- Closes one end of a helium vessel and carries one gas port in its side. The same piece serves top and bottom, so 6,000 a year are needed.
- Pressure: 28 bar inside, with stress under two thirds of yield.
- Datum: the cap's outermost point on the vessel's axis.
- Tube: 146 mm outside, turned down to 145.4 mm over its last 20 mm. Its end lies 53.5 mm from the datum. The joint must be gas-tight for good.
- Port: a steel stub with a 17.5 mm spigot and a 25.4 mm shoulder, its axis square to the vessel's, 41.5 mm from the datum.
- Room: 154 mm across, as sockets pass beside it; 80 mm deep.
- Clean helium with traces of oil inside, room air outside.

At 28 bar a dome beats a flat lid, so the cap is deep drawn from 3 mm P355. The crown has a 146 mm radius and sees 67 MPa (2.8 × 144.5 / 6). The 19 mm knuckle bends, to an estimated 190 MPa, still to be tested; the steel allows 237.

The cap is 152.4 mm across and 73.5 mm deep. Its 146.4 mm bore leaves 0.5 mm a side round the turned tube, for the scatter and ovality of a drawn part. The rim is trimmed square and ends where the tube returns to 146 mm, so a fillet weld has only 0.2 mm to bridge.

The port's hole is 17.9 mm, pierced after drawing. It starts where the knuckle ends and stops 3 mm short of the tube's end. The draw ratio is about 1.6, well within what this steel draws in one go.

The part in CadQuery (millimetres):

```python
"""End cap."""

import math

import cadquery as cq

WALL = 3
CAP_D = 152.4
CAP_H = 73.5
CROWN_R = 146
KNUCKLE_R = 19
WELD_PLAY = 0.4  # on diameter, round the port adapter
PORT_H = 41.5  # from the apex
SPIGOT_D = 17.5  # its hole stays out of the cap's knuckle


def dome(inset):
    """The solid torispherical form of an end cap, inset from its outer face; the apex points down."""
    r = CROWN_R - inset
    side = CAP_D / 2 - inset
    # half angle of the crown, up to where the knuckle meets it
    angle = math.asin((CAP_D / 2 - KNUCKLE_R) / (CROWN_R - KNUCKLE_R))
    knuckle_top = CROWN_R - (CROWN_R - KNUCKLE_R) * math.cos(angle)
    return (
        cq.Workplane("XZ")
        .moveTo(0, inset)
        .threePointArc(
            (r * math.sin(angle / 2), CROWN_R - r * math.cos(angle / 2)),
            (r * math.sin(angle), CROWN_R - r * math.cos(angle)),
        )
        .tangentArcPoint((side, knuckle_top), relative=False)
        .lineTo(side, CAP_H)
        .lineTo(0, CAP_H)
        .close()
        .revolve(360, (0, 0, 0), (0, 1, 0))
    )


outside, inside = dome(0), dome(WALL)
port = (
    cq.Workplane("XZ")
    .center(0, PORT_H)
    .circle((SPIGOT_D + WELD_PLAY) / 2)
    .extrude(CAP_D)
)

result = outside.cut(inside).cut(port)
```
